- Turns the ball of a DN32 shut-off valve through 90° and must never be blown out by the 40 bar in the line.
- Heights are from the ball's centre.
- Ball: slot 11 mm wide, floor at 19.5 mm. The ball must be free to shift along the slot.
- Body: 18 mm bore from 29.5 to 36.5 mm, with a 23.5 mm room below it. A 1 mm washer lies under the ledge. A 15.5 x 1.5 mm O-ring seals in the bore.
- The stem enters through the body's 53 mm cavity, then goes up.
- Packing from 36.5 mm, 17.9 mm inside.
- Drive: adapter with a 14 mm square hole, from 61.5 to 77.5 mm.
- Torque: 18 N m in use. A jammed ball gives 63 N m with air at 6 bar and 93 at 8 bar.
- Water, oil, nitrogen, steam at 150 °C; no rust.
- Yearly need: 3,000.

Torque, corrosion and blow-out shape this part. It is turned from duplex 1.4462 bar, and the tang and square are milled.

- **Collar.** Line pressure lifts the stem with 4 MPa × 254 mm² = 1.0 kN. A 23 mm collar under the 18 mm bore holds it, so the stem has to go in from inside. At 51.2 mm long it can stand upright in the 53 mm cavity first.
- **Tang.** It is 10.9 mm thick for the 11 mm slot, and ends 0.3 mm above the slot's floor, so the ball can float onto its seat.
- **Seal.** The groove's root is 15.6 mm, which squeezes the 1.5 mm ring by 20%.
- **Square.** The adapter fixes it at 13.9 mm. At 63 N m it sees about 63,000 / (0.208 × 13.9³) = 113 MPa, just under the 118 at which cold 304 yields in shear. At 150 °C 304 yields at about 0.577 × 154 = 89 MPa, so on steam a square of 304 would hold only about 50 N m.

In 304 the stem would miss the 63 N m case on steam by about 13 N m, and at 93 N m the square would twist even cold. So the bar is duplex 1.4462, which costs more and is slower to cut. At 150 °C it yields in shear at about 0.577 × 335 = 193 MPa, against 113 in the square at 63 N m and 166 at 93, so the stem holds in both cases.

Where dirt can jam the ball, air must be held to 6 bar. This limit stays until the ball's slot has been worked out for 93 N m too. Of the stem, the square yields first, at about 108 N m on steam, and it lies above the packing.

The model, in CadQuery:

```python
"""Stem, turned from duplex 1.4462 bar."""

import cadquery as cq

PLAY = 0.1  # comes off the shaft
SLOT_W = 11
PAD_Z = 58.5
RECESS_H = 3
STEM_D, STEM_SQUARE, SQUARE_Z, STEM_TOP, TANG_Z = 18, 14, PAD_Z + RECESS_H, PAD_Z + 12.5, 19.8  # ISO 5211 F05 square
COLLAR_D = 23
COLLAR_Z = 26
THRUST_Z = 28.5
STEM_SEAL_Z, STEM_GROOVE = 33.5, (15.6, 2)


def groove(z, root, width):
    return cq.Workplane("XY", origin=(0, 0, z - width / 2)).circle(root / 2 + 6).circle(root / 2).extrude(width)


r = (STEM_D - PLAY) / 2
tang = SLOT_W - PLAY
square = STEM_SQUARE - PLAY

stem = (
    cq.Workplane("XZ")
    .polyline([
        (0, TANG_Z),
        (COLLAR_D / 2, TANG_Z),
        (COLLAR_D / 2, THRUST_Z),
        (r, THRUST_Z),
        (r, STEM_TOP - 0.5),
        (r - 0.5, STEM_TOP),
        (0, STEM_TOP),
    ])
    .close()
    .revolve(360, (0, 0, 0), (0, 1, 0))
    .cut(groove(STEM_SEAL_Z, *STEM_GROOVE))
)

# two flats for the tang, facing +y and -y
stem = stem.cut(
    cq.Workplane("XY", origin=(0, 0, TANG_Z))
    .pushPoints([(0, tang / 2 + 5), (0, -tang / 2 - 5)])
    .rect(30, 10)
    .extrude(COLLAR_Z - TANG_Z)
)

# four flats for the square
stem = stem.cut(
    cq.Workplane("XY", origin=(0, 0, SQUARE_Z))
    .rect(30, 30)
    .rect(square, square)
    .extrude(STEM_TOP - SQUARE_Z)
)

result = stem
```
